Below the door of a benchtop vacuum oven, the console closes the front of the mains bay, carries the control panel and keeps spilt liquid out of the bay. It fits between cabinet sides 370 mm apart, whose 20 mm bottom flanges lie 8 above the bench; its front stands 38 before the cabinet's front face and its top 161 above the bench, where a front frame 13 deep stands on it and a separate deck begins 19 behind that face. Just before that face each side has a slit, 1.5 wide, that runs from the level of the console's top 13 down. The panel, 357 x 143, is centred 84.5 above the bench on six 3.5 mm tapping screws, 66 above and below its centre, at the middle and 130 either side; it holds some 1.5 kg of valves and instruments, which reach 163 sideways, 54.6 up and 57.5 down behind it. Labs wipe it with alcohol, and 500 are needed a year.

Liquid that runs down the door lands on top of this part, and mains wiring lies underneath. So the top runs on as a ledge under the front frame and turns up 8 mm, 1 mm short of the deck. With the ledge and upstand welded tight to both sides, and the slits in the sides filled with weld over their whole 13 mm, a spill can't run back into the bay. A slit left open would let it in under the end of the ledge, onto the mains wiring. The part is one 1 mm DC01 sheet, laser cut and folded on a press brake, the upstand first, and powder coated with the welded cabinet. The opening for the panel is 340 x 117 mm. That passes the valves with 1 mm to spare below and leaves 7.5 mm of sheet between its edge and the middle of each 2.7 mm pilot hole. A 331 mm tongue along the bottom edge fills the space between the sides' flanges, and the corners beside it are rounded by 1 mm to clear the bends of those flanges.

CAD program (CadQuery, mm):

```python
"""Console. Welded between the cheeks and ground flush. Its ledge runs on under the front frame to an upstand,
and both are welded tight to the sides, so that what is spilt stays out of the mains bay."""

import cadquery as cq

SIDES = (-1, 1)
PILOT = 2.7  # for tapping screws of 3.5
WIDTH = 372
HALF = WIDTH / 2
SHEET = 1.0  # every bend's inside radius is one thickness
INSIDE = HALF - SHEET
BOTTOM_Z = 8
BOTTOM_FLANGE = 20
LAP = 15
CONSOLE_Y, CONSOLE_Z = -38, 161
CONSOLE_OPENING = (340, 117)
UPSTAND_Y, UPSTAND_Z = LAP + 2, CONSOLE_Z + 8  # at the back of the ledge, behind the front frame
PANEL_Z = (BOTTOM_Z + CONSOLE_Z) / 2
PANEL_SCREWS = [(x, s * 66) for s in SIDES for x in (-130, 0, 130)]

# The folded sheet: upstand, ledge and front panel
console = (
    cq.Workplane("YZ")
    .moveTo(UPSTAND_Y, UPSTAND_Z)
    .lineTo(UPSTAND_Y, CONSOLE_Z + SHEET)
    .tangentArcPoint((-SHEET, -SHEET))
    .lineTo(CONSOLE_Y + 2 * SHEET, CONSOLE_Z)
    .tangentArcPoint((-2 * SHEET, -2 * SHEET))
    .lineTo(CONSOLE_Y, BOTTOM_Z + SHEET)
    .lineTo(CONSOLE_Y + SHEET, BOTTOM_Z + SHEET)
    .lineTo(CONSOLE_Y + SHEET, CONSOLE_Z - 2 * SHEET)
    .tangentArcPoint((SHEET, SHEET))
    .lineTo(UPSTAND_Y - SHEET, CONSOLE_Z - SHEET)
    .tangentArcPoint((2 * SHEET, 2 * SHEET))
    .lineTo(UPSTAND_Y + SHEET, UPSTAND_Z)
    .close()
    .extrude(INSIDE, both=True)
)

# Lower corners of the front panel
console = console.edges("|Y").edges("<Z").fillet(SHEET)

# Tongue along the bottom edge, between the bottom flanges
tongue = cq.Workplane("XY", origin=(0, CONSOLE_Y + SHEET / 2, BOTTOM_Z)).box(
    WIDTH - 2 * BOTTOM_FLANGE - 1, SHEET, SHEET, centered=(True, True, False)
)
console = console.union(tongue)

# Panel opening and its screw holes
front = cq.Workplane("XZ", origin=(0, CONSOLE_Y, PANEL_Z))
opening = front.rect(*CONSOLE_OPENING).extrude(-SHEET).edges("|Y").fillet(5)
screws = front.pushPoints(PANEL_SCREWS).circle(PILOT / 2).extrude(-SHEET)

result = console.cut(opening).cut(screws)
```
